Job: the spring that touches one blade of an RJ45 plug and takes its signal to a circuit board. It must press with at least 0.98 N, through 750 matings, and carry 1.5 A. Eight per product: four million a year.

Datum: socket face y 0, module underside z 0, mm.
- Blade: comes in along +y; its top is at z 9.62 and it touches at about y 8.3.
- Board: underside z 13.55, 0.8 thick, 0.75 hole at y 8.1.
- A plastic carrier grips the contact between y 6.7 and 11.2, from z 11.65 up to the board.
- The free end rides in a slot 0.58 wide, from y 8.9 to 10.1, with its floor at z 8.29.
- Room: above the plug, from y 1.3 back and up to z 14.8.
- Neighbours, alike in front of the carrier, lie 1.02 to each side.

A spring straight from the carrier to the blade would be far too short, so I send the strip forward first, round a bow, and back as a leg sloping at 23°. The blade wipes along the leg and lifts it by nearly 0.6 mm. The leg is formed 9° further open, so it starts with preload on the slot's floor. I estimate 1.2 N, to be tested.

It is stamped and bent from 0.35 mm spring-temper phosphor bronze, with bends of three thicknesses inside. The leg is 0.46 mm wide for the slot. The bow is 0.7, which still leaves 0.32 mm to the next contact. It needs that width: 1.2 × 7.6 / 0.0143 = 640 MPa there, against a yield of 750, while 0.46 mm would mean 970 at the same force.

The tail is 0.46 × 0.35 mm, 0.58 over its corners, and drops easily into the 0.75 hole. Hard gold over nickel on the wiping stretch is for the 750 matings.

The model, in CadQuery:

```python
"""Short contact."""

from math import atan2, copysign, cos, degrees, radians, sin, tan
import cadquery as cq

LENGTH = 33
JACK_H = 6.8
JACK_Z = 7
PITCH = 1.02
ROOF_Z = JACK_Z + JACK_H / 2
SHEET = 0.2
BEND_R = 0.2
MIDDLE = LENGTH / 2  # of the module, well behind the contact
STRIP, STRIP_R, LEG_W, SPRING_W = 0.35, 1.05, 0.46, 0.7  # leg and run are narrow, the bow between them wide
TAIL_Z, RUN_Z, KNEE_Y, SLOPE, LEG_L = 14.7, 12.3, 6, 23, 10.8
CROWN, HEEL = (2.8, 15.1), (1.1, 12.3)  # the bow's two corners before rounding, as (y, z)
TAPER_L, LEG_TAPER_Y, RUN_TAPER_Y = 0.5, 3.9, 5.3  # the narrow ends begin here
ROW_Y = (8.1, 8.1 + 2 * PITCH)  # solder rows of the odd and the even pins
BOARD_Z = 13.55
HOLDER_T = 1.9


def step(point, length, angle):
    """The point that lies length further on, at angle from the first axis."""
    return point[0] + length * cos(radians(angle)), point[1] + length * sin(radians(angle))


def contact_path(row):
    """A contact's middle line as (y, z): solder tail, run, rise, bow and sloping leg."""
    return [(row, TAIL_Z), (row, RUN_Z), (KNEE_Y, RUN_Z), CROWN, HEEL, step(HEEL, LEG_L, -SLOPE)]


def strip(path, thickness=SHEET, radius=BEND_R):
    """The section of sheet that is folded along a middle line."""
    middle_r = radius + thickness / 2
    angles = [degrees(atan2(b[1] - a[1], b[0] - a[0])) for a, b in zip(path, path[1:])]

    def faces_at(point, angle):
        """The points on the sheet's left and right face beside a point of the middle line."""
        return step(point, thickness / 2, angle + 90), step(point, thickness / 2, angle - 90)

    pairs = [faces_at(path[0], angles[0])]
    for corner, before, after in zip(path[1:-1], angles, angles[1:]):
        turn = (after - before + 180) % 360 - 180
        halfway = before + turn / 2
        tangent = middle_r * tan(radians(abs(turn) / 2))
        sagitta = middle_r / cos(radians(turn / 2)) - middle_r  # from the corner to the bend
        pairs += [
            faces_at(step(corner, -tangent, before), before),
            faces_at(step(corner, sagitta, halfway + copysign(90, turn)), halfway),
            faces_at(step(corner, tangent, after), after),
        ]
    pairs.append(faces_at(path[-1], angles[-1]))
    left, right = zip(*pairs)

    # up one face of the sheet and back along the other
    section = cq.Workplane("YZ").moveTo(*right[0])
    for side in (left, right[::-1]):
        section = section.lineTo(*side[0])
        for i in range(1, len(side) - 1, 3):
            section = section.lineTo(*side[i]).threePointArc(side[i + 1], side[i + 2])
        section = section.lineTo(*side[-1])
    return section.close()


row = ROW_Y[0]

spring = strip(contact_path(row), STRIP, STRIP_R).extrude(SPRING_W / 2, both=True)

# the leg narrows to fit the plug's slots, the run to fit the board's holes
for y, amount in ((LEG_TAPER_Y, -ROOF_Z), (RUN_TAPER_Y, ROOF_Z)):
    waste = (
        cq.Workplane("XY", origin=(0, 0, BOARD_Z - HOLDER_T))
        .polyline([(LEG_W / 2, y), (SPRING_W / 2, y - TAPER_L), (SPRING_W / 2, MIDDLE), (LEG_W / 2, MIDDLE)])
        .close()
        .extrude(amount)
    )
    spring = spring.cut(waste).cut(waste.mirror("YZ"))

result = spring
```
